Two of these carry each finger of a toy mechanical hand under its back plate, and 480,000 are needed a year. Measured from the knuckle axis, X forward and Z up, the plate's underside is at Z 8.5, with a 10.2 x 3.2 mm slot through its 3 mm at X -22; a flat spine between the two cheeks has a 21 x 3 mm tab at X -21, Z 0; and a guide plate, 10 mm long in X with a 5.2 mm wide opening, sits at X -21 with its top at Z -6. The finger's heel comes to 5.65 mm behind the axis both when straight and after 80° of curl, and must stop there, while the tendon presses the guide plate down with up to 27 N, shared by the pair.

The cheek has to hang from the plate, hold the spine, carry the guide and stop the finger, all in one upright plane. A 3 mm MDF profile, laser cut, does this in one piece.

Its front edge is straight and upright, 5.7 mm behind the axis. That leaves 0.05 mm to the heel, so one edge serves as the stop at both ends of travel.

On top, a 10 mm tab passes through the plate and narrows to a 6.6 mm neck. An O-ring squeezed there pulls the cheek up against the plate and takes out the play.

The lower edge has a 10.2 mm seat at Z -6, which locates the guide plate fore and aft. A 5 mm tab goes down through that plate to a 2.4 mm neck for a rubber band. With half of the 27 N, the neck sees 13.5 / (2.4 x 3) = 1.9 MPa. The spine's slot is 21.2 x 3.2 mm.

The model, in build123d:

```python
"""Root cheek, drawn flat: the origin is on the knuckle axis, X runs forward, Y is up (the brief's Z) and the thickness lies along Z."""

from math import radians, tan
from build123d import *

BOARD = 3
FIT = 0.2
SLOT = BOARD + FIT
BAND_THICK = 1.2
BAND_WIDE = 1.5
TAB_HEAD = 2
LONG_TAB = 21
GUIDE_TAB = 5
GUIDE_NECK = 2.4
RING_TAB, RING_NECK, RING_SEAT, RING_HEAD = 10, 6.6, 1.9, 2.6
LOCK_WIDTH = 10
KNUCKLE_Z = -11.5
HEEL = 5.65
HEEL_GAP = 0.05
GUIDE_DROP = 6
ROOT_TAB_X = -21
ROOT_GUIDE_X = -21
ROOT_RING_X, ROOT_BACK, ROOT_DEPTH = -22, -36, 7


def rounded(points, radii):
    """A closed wire through points, each corner rounded as far as its sides allow."""
    count = len(points)
    sides = [points[(i + 1) % count] - points[i] for i in range(count)]
    halves = [radians(sides[i - 1].get_angle(sides[i])) / 2 for i in range(count)]
    wanted = [r * tan(h) for r, h in zip(radii, halves)]
    room = [min(1, sides[i].length / (wanted[i] + wanted[(i + 1) % count] or 1e-9)) for i in range(count)]
    backs = [wanted[i] * min(room[i - 1], room[i]) for i in range(count)]
    edges = []
    for i, point in enumerate(points):
        before, after = sides[i - 1].normalized(), sides[i].normalized()
        if backs[i] > 1e-6:
            edges.append(Edge.make_tangent_arc(point - before * backs[i], before, point + after * backs[i]))
        if sides[i].length - backs[i] - backs[(i + 1) % count] > 1e-6:
            edges.append(Edge.make_line(point + after * backs[i], point + sides[i] - after * backs[(i + 1) % count]))
    return Wire(edges)


class Outline(BaseSketchObject):
    """A face inside a list of corners."""

    def __init__(self, corners, rotation=0, mode=Mode.ADD):
        face = Face(rounded([Vector(c[0], c[1]) for c in corners], [c[2] if len(c) > 2 else 0 for c in corners]))
        super().__init__(face if face.normal_at().Z > 0 else -face, rotation, None, mode)


class Tab(Outline):
    """A tab along +y that passes through grip; behind its head is a neck for a band. The option ears, not used here, splits the head in two."""

    def __init__(self, length, grip, rotation=0, neck=None, seat=BAND_WIDE, head=TAB_HEAD, ears=False):
        x, waist, top = length / 2, (neck or length - 2 * BAND_THICK) / 2, grip + seat + head
        half = [(x, -0.5), (x, grip), (waist, grip), (waist, grip + seat), (x, grip + seat), (x, top, head - 0.5)]
        half += [(BOARD / 2, top, head - 0.5), (BOARD / 2, grip + seat, 0.4)] * ears
        super().__init__(half + [(-c[0], *c[1:]) for c in reversed(half)], rotation)


class RingTab(Tab):
    """A tab with a neck for an O-ring, which its head presses onto the board."""

    def __init__(self, grip, rotation=0, seat=RING_SEAT):
        super().__init__(RING_TAB, grip, rotation, RING_NECK, seat, RING_HEAD)


HALF = BOARD / 2


def guide_notch(x, depth):
    reach = (LOCK_WIDTH + FIT) / 2
    return [(x - reach, -GUIDE_DROP), (x + reach, -GUIDE_DROP), (x + reach, -depth, 0.5)]


top, front = -KNUCKLE_Z - BOARD, -HEEL - HEEL_GAP
with BuildPart() as cheek:
    with BuildSketch():
        Outline([(ROOT_BACK, top, 0.5), (ROOT_BACK, -ROOT_DEPTH, 1.5), (ROOT_GUIDE_X - (LOCK_WIDTH + FIT) / 2, -ROOT_DEPTH, 0.5),
                 *guide_notch(ROOT_GUIDE_X, ROOT_DEPTH), (front, -ROOT_DEPTH, 1.5), (front, top, 0.5)])
        with Locations((ROOT_RING_X, top)):
            RingTab(BOARD)
        with Locations((ROOT_GUIDE_X, -GUIDE_DROP)):
            Tab(GUIDE_TAB, BOARD, 180, GUIDE_NECK)
        with Locations((ROOT_TAB_X, 0)):
            Rectangle(LONG_TAB + FIT, SLOT, mode=Mode.SUBTRACT)
    extrude(amount=HALF, both=True)

result = cheek.part
```
